- Closes the top or bottom of a busway housing 125 wide and 800 long, and ties its two side walls together.
- Datum: z = 0 at the housing's outer edge, x = 0 at mid-length, y = 0 at the middle.
- The walls' feet, 4.5 thick, stand at z = 29.5, from y = ±12.5 to ±39. Their 6.2 holes are at y = ±27 and x = ±75, ±225 and ±375.
- A short circuit pushes the walls apart with 3.6 kN at each hole.
- A block 35 long and 117.5 wide sits in each end, on the side away from the feet and over the last holes. It is 24 high, with a lug at its outer end that is 26 high and must end level with z = 0. Its M6 screws are at x = ±382.5, y = ±50.
- M10 hanger bolts at x = ±337, y = ±50, with washers of 18 on the feet's side.
- Indoors, IP54; it carries earth current.
- 6,000 a year.

The section is constant over 800, so I extrude it in 6063-T6, which is light and conducts earth current. It is an H: a floor between two lips.

- **Floor:** 3.5 thick, from z = 26 to 29.5, so the block's 26 high lug ends level with the edge. Under a 6 mm rivet, with half the countersink's depth taken off, it bears 3600/(6 x 2.55) = 235 MPa, against about 276 allowed.
- **Lips:** 3 thick and 37 high. They leave 119 between them for the 117.5 block. On the feet's side there is 20.5 between foot and lip, enough for the 18 washer.
- **Rivet holes:** twelve of 6.2, countersunk to 10 on the block's side, because the blocks stand on the last rivets.
- **Other holes:** four of 11 for the hangers and four of 6.6 for the block screws.

The ends and holes are cut in one set-up, so that the blocks can be set flush with the ends.

The part in OpenSCAD (millimetres):

```openscad
// Channel. H-section that closes the housing above and below; z = 0 is the lips' outer edge.

$fn = 96;

LENGTH = 800;
WIDTH = 125;
HEIGHT = 188;
END = LENGTH / 2;
MID = HEIGHT / 2;
LIP_H = 37;
LIP_T = 3;
LIP_R = 0.6;
WEB_H = 129;
FLOOR_T = 3.5;
SEAT = MID - WEB_H / 2;  // the face on which the webs stand
TROUGH = SEAT - FLOOR_T;  // from the lips' edge down to the channel's floor
HANGER_D = 11;  // ISO 273 clearance for M10 cap screws on ISO 7092 washers, which fit between toe and lip
HANGER_X = END - 63;
RIVET_HOLE = 6.2;
RIVET_HEAD = 10;
RIVET_Y = 27;  // from the middle to each of the two rows
RIVET_PITCH = 150;
RIVETS = 6;
BLOCK_L = 35;
BLOCK_X = END - BLOCK_L / 2;
BOSS_Y = 50;
SCREW_CLEAR = 6.6;
eps = 0.01;

module channel_section() {
    // rounds the outer and the inner corners alike
    offset(r = LIP_R) offset(r = -2 * LIP_R) offset(delta = LIP_R)
        union() {
            translate([-WIDTH / 2, TROUGH])
                square([WIDTH, FLOOR_T]);
            for (x = [-WIDTH / 2, WIDTH / 2 - LIP_T])
                translate([x, 0])
                    square([LIP_T, LIP_H]);
        }
}

module floor_hole(d) {
    translate([0, 0, TROUGH - eps])
        cylinder(d = d, h = FLOOR_T + 2 * eps);
}

module rivet_hole() {
    floor_hole(RIVET_HOLE);
    // 90 degree countersink, open towards the lips' edge
    translate([0, 0, TROUGH - eps])
        cylinder(d1 = RIVET_HEAD + 2 * eps, d2 = RIVET_HOLE,
                 h = (RIVET_HEAD - RIVET_HOLE) / 2 + eps);
}

difference() {
    rotate([90, 0, 90])
        linear_extrude(height = LENGTH, center = true)
            channel_section();

    for (x = [-1, 1], y = [-BOSS_Y, BOSS_Y]) {
        translate([x * HANGER_X, y, 0])
            floor_hole(HANGER_D);
        translate([x * BLOCK_X, y, 0])
            floor_hole(SCREW_CLEAR);
    }

    for (i = [0 : RIVETS - 1], y = [-RIVET_Y, RIVET_Y])
        translate([(i - (RIVETS - 1) / 2) * RIVET_PITCH, y, 0])
            rivet_hole();
}
```
